Around the coil of a circuit breaker's closing magnet goes this housing, which returns the flux of a plunger of 60 diameter and holds two steel end plates 155 apart. The coil is 106 in diameter and 154 long, and its two leads come out at the bottom, 30° forward of the right; each end plate is 25 thick, has a notch 59 wide at front and rear whose floor is 61.5 from the axis, by which it is to be located, and is held by four M10 screws at 33 to each side and 53 to front and rear, which enter up to 18.5. The magnet pulls with up to 3.5 kN, the room from the axis is 74 to the right, 76 to the left and 69 to the front, and 600 are needed a year.

Flux has to pass all round the coil, so a closed iron body does more than a bent strap, and it can carry the threads and the locating tongues too. At 600 a year it is sand-cast in ductile iron, then machined and painted.

The bore of 108 gives the coil 1 all round. Outside, the body is an octagon of 138 x 136. Its section is about 8000 mm², against 2800 in the plunger, so the iron works at roughly a third of the plunger's flux density.

The walls are 14 to 15 at the flats and 20 behind the bevels. The M10 threads sit in those thicker corners, 22 deep for screws that enter 18.5.

Front and rear faces run on past each end as tongues 58 wide and 6 thick, which drop into the plates' notches. They are 24.5 long, 0.5 less than the plates, so they never carry the load. A notch 10 x 10 in the lower edge lets the leads out.

CAD program (build123d, mm):

```python
"""Solenoid housing. Its front and rear faces run on as tongues, which locate the end plates."""

from build123d import *

O, BOTH, THROUGH = (0, 0), (-1, 1), 800
COARSE = {3: 0.5, 4: 0.7, 5: 0.8, 6: 1, 8: 1.25, 10: 1.5, 12: 1.75, 14: 2}
SOLENOID_HALF = 68
END_T = 25
HOUSING_HIGH = 155
SOLENOID_BOLTS, HOUSING_THREAD = [(s * 33, t * 53) for s in BOTH for t in BOTH], 22
HOUSING_HALF = 69
HOUSING_BEVEL = 21
TONGUE_HALF = 29
TONGUE_Y = SOLENOID_HALF - 6
TONGUE_LONG = END_T - 0.5
COIL_ROOM = 108
LEAD_WAY = -30
LEAD_Z = 5


def down(x, y, z):
    return Pos(x, y, z) * Rot(180, 0, 0)


def outline(*corners):
    """A polygon; a third number rounds that corner."""
    points = [c[:2] for c in corners]
    area = sum(a[0] * b[1] - a[1] * b[0] for a, b in zip(points, points[1:] + points[:1]))
    with BuildSketch() as sketch:
        Polygon(*(points if area > 0 else points[::-1]), align=None)
        for x, y, *radius in corners:
            if radius and radius[0]:
                fillet(sketch.vertices().sort_by_distance((x, y, 0))[0], radius[0])
    return sketch.sketch


def patch(x0, x1, y0, y1, radius=0):
    return outline((x0, y0, radius), (x1, y0, radius), (x1, y1, radius), (x0, y1, radius))


def centred(wide, high, radius=0, y=0):
    return patch(-wide / 2, wide / 2, y - high / 2, y + high / 2, radius)


def tapered(sketch, high, angle):
    with BuildPart() as p:
        extrude(sketch, high)
        draft(p.faces().filter_by(Plane.XY, reverse=True), Plane.XY, angle if high > 0 else -angle)
    return p.part


def pad(sketch, start, end, plane=Plane.XY, draft=0, mode=Mode.ADD):
    """Extrudes a sketch between two heights over a plane. Draft narrows it on its way; a negative one widens it."""
    if draft:
        add(plane.offset(start) * tapered(sketch, end - start, draft), mode=mode)
    else:
        extrude(plane.offset(start) * sketch, end - start, mode=mode)


def pocket(sketch, start, end, plane=Plane.XY, draft=0):
    pad(sketch, start, end, plane, draft, Mode.SUBTRACT)


def holes(d, *centres, plane=Plane.XY):
    with Locations(*[plane * Pos(*c) for c in centres or [O]]):
        Hole(d / 2, THROUGH)


def tapped(d, depth, *centres, plane=Plane.XY):
    """Blind threads under a plane; the tap drill goes three pitches deeper."""
    r, floor = round(d - COARSE[d] + 0.001, 1) / 2, -depth - 3 * COARSE[d]
    for centre in centres or [O]:
        at = plane * Pos(*centre)
        profile = outline(O, (d / 2, 0), (d / 2, -depth), (r, -depth), (r, floor), (0, floor - 0.6 * r))
        revolve(at * (Plane.XZ * profile), Axis(at), mode=Mode.SUBTRACT)


def octagon(half, face, bevel, r=2):
    corners = [(face, -SOLENOID_HALF), (half, bevel - SOLENOID_HALF), (half, SOLENOID_HALF - bevel), (face, SOLENOID_HALF)]
    return outline(*[(x, y, r) for x, y in corners], *[(-x, y, r) for x, y in corners[::-1]])


def housing_section(r=2):
    return octagon(HOUSING_HALF, 30, HOUSING_BEVEL, r)


def tongues(play=0):
    front_one = patch(-TONGUE_HALF - play, TONGUE_HALF + play, -SOLENOID_HALF - 1, play - TONGUE_Y)
    return front_one + Rot(0, 0, 180) * front_one


with BuildPart() as p:
    pad(housing_section(), 0, HOUSING_HIGH)
    pad(housing_section() & tongues(), -TONGUE_LONG, HOUSING_HIGH + TONGUE_LONG)
    holes(COIL_ROOM)
    pocket(centred(2 * LEAD_Z, 4 * LEAD_Z), 0, 90, Plane.YZ.rotated((0, 0, LEAD_WAY)))  # coil leads
    for end in (Plane(down(0, 0, 0)), Plane.XY.offset(HOUSING_HIGH)):
        tapped(10, HOUSING_THREAD, *SOLENOID_BOLTS, plane=end)

result = p.part
```
